A roller conveyor stands on two welded frames, each with two legs. The braces in question tie the legs of a frame together across the conveyor.

- Legs: steel tube, 40 mm square, with centres 466 mm apart.
- Two braces in each frame, with centres 220 and 578 mm above the floor; the same piece should serve at both heights.
- The conveyor's bed rests on the legs and not on the braces.
- Worst load: someone pushes sideways with 300 N at the height of the rollers, shared by both frames. The feet are anchored but count as hinges.
- The ends are closed by welding, and the finished stand is powder-coated and baked.
- Four for each conveyor: 800 a year.

The clear distance between the legs is 466 - 40 = 426 mm, and that is the brace's length, with square ends. I saw it from 40 x 40 x 2 tube in S235: the same width as the legs, so the faces lie flush and the welds are easy to reach.

A push of 300 N gives each leg 75 N. At the lower brace the leg's moments from below and above add up to 75 x (0.22 + 0.18) = 30 N m. The tube's section modulus, with its rounded corners, is about 3,470 mm³, so it bends with 9 MPa. A lighter section would do for strength; 2 mm is there for easy welding.

Welding shuts both ends, and the air inside would then swell in the weld's heat and the paint oven. One 4.5 mm hole in the middle of a side lets it out. Nothing else distinguishes the piece, so it fits at either height and either way round.

The part in build123d (millimetres):

```python
"""Cross brace."""

from build123d import *

X, Y, Z, ORIGIN = Vector(1, 0, 0), Vector(0, 1, 0), Vector(0, 0, 1), Vector(0, 0, 0)
CUT = Mode.SUBTRACT
CONVEYOR_HALF = 215
STAND_TUBE = 40
STAND_WALL = 2
STAND_Y = CONVEYOR_HALF + STAND_TUBE / 2 - 2


def facing(point, way):
    """The plane through a point that looks along way."""
    return Plane(point, x_dir=Y if abs(way.X) > 0.9 else X - way * way.X, z_dir=way)


def spun(outline):
    """A solid of revolution about Z through (diameter, z); a third number is the radius of the arc that ends there."""
    with BuildPart() as solid:
        with BuildSketch(Plane.XZ):
            with BuildLine():
                for a, b in zip(outline, [*outline[1:], outline[0]]):
                    if len(b) > 2:
                        RadiusArc((a[0] / 2, a[1]), (b[0] / 2, b[1]), b[2])
                    else:
                        Line((a[0] / 2, a[1]), (b[0] / 2, b[1]))
            make_face()
        revolve(axis=Axis.Z)
    return solid.part


def turned(outline, points=(ORIGIN,), way=Z, mode=Mode.ADD):
    solid = spun(outline)
    add([facing(p, way) * solid for p in points], mode=mode)


def drum(d, start, end, points=(ORIGIN,), way=Z, bore=0, mode=Mode.ADD):
    turned([(bore, start), (d, start), (d, end), (bore, end)], points, way, mode)


def holes(points, way, d, depth):
    """Plain holes from mouths that look along way."""
    drum(d, -depth, 0, points, way, mode=CUT)


def square_tube(size, wall, length):
    """Stock tube along Z, from z = 0."""
    with BuildSketch() as outline:
        RectangleRounded(size, size, 2 * wall)
        RectangleRounded(size - 2 * wall, size - 2 * wall, wall, mode=CUT)
    extrude(outline.sketch, length)


CROSS_BRACE = 2 * STAND_Y - STAND_TUBE
STAND_VENT = 4.5


def stand_tube(length):
    square_tube(STAND_TUBE, STAND_WALL, length)
    holes([Vector(STAND_TUBE / 2, 0, length / 2)], X, STAND_VENT, STAND_WALL)


with BuildPart() as brace:
    stand_tube(CROSS_BRACE)

result = brace.part
```
